At one end of its travel our carriage is caught by rubber buffers, and they have to stand well forward of the steel bracket that holds them. Design the piece between bracket and buffer.

Datum is the bracket's front face. The buffer's back must sit 52 mm in front of it. The buffer is 40 mm in diameter, with an M8 thread 8 mm deep in its back. The bracket is 6.35 mm thick with an 8.5 mm hole on the same axis. A second buffer sits 46 mm to the side, centre to centre.

In a full-speed hit each buffer pushes back with 1.7 kN along its axis. This should be rare. Humid indoor air. The line takes 24 a year.

A plain tube does this: it takes the push in compression while one long screw runs through it from behind the bracket. I turn it from 6061 bar, 52 mm long.

Its outside is 30 mm. That backs about half of the buffer's 40 mm face and gives a wide foot on the bracket if the hit is off centre. It also leaves 16 mm to the sleeve beside it. Stress is low: 1,700 N / 643 mm² = 2.6 MPa.

The 9 mm bore clears an M8 x 65 screw. After 6.35 mm of bracket and 52 mm of sleeve, 6.6 mm of thread enters the buffer's 8 mm, so the screw tightens before it bottoms. Both ends have 0.5 mm chamfers outside.

The model, in FreeCAD:

```python
"""Buffer sleeve."""

import FreeCAD as App
import Part
from FreeCAD import Vector

CLEAR = {4: 4.5, 5: 5.5, 6: 6.6, 8: 9}
BUFFER_SEAT = 30
BUFFER_STANDS = (52, 8)


def turned(points):
    """A solid of revolution about z, from (radius, z) points."""
    corners = [Vector(r, 0, z) for r, z in points]
    face = Part.Face(Part.makePolygon(corners + corners[:1]))
    return face.revolve(Vector(0, 0, 0), Vector(0, 0, 1), 360)


EDGE = 0.5  # outside chamfer at both ends
BUFFER_SLEEVE = (BUFFER_SEAT, CLEAR[8], BUFFER_STANDS[0])


def sleeve(d, bore, length):
    r = d / 2
    return turned([(bore / 2, 0), (r - EDGE, 0), (r, EDGE), (r, length - EDGE), (r - EDGE, length), (bore / 2, length)])


result = sleeve(*BUFFER_SLEEVE)
Part.show(result)
```
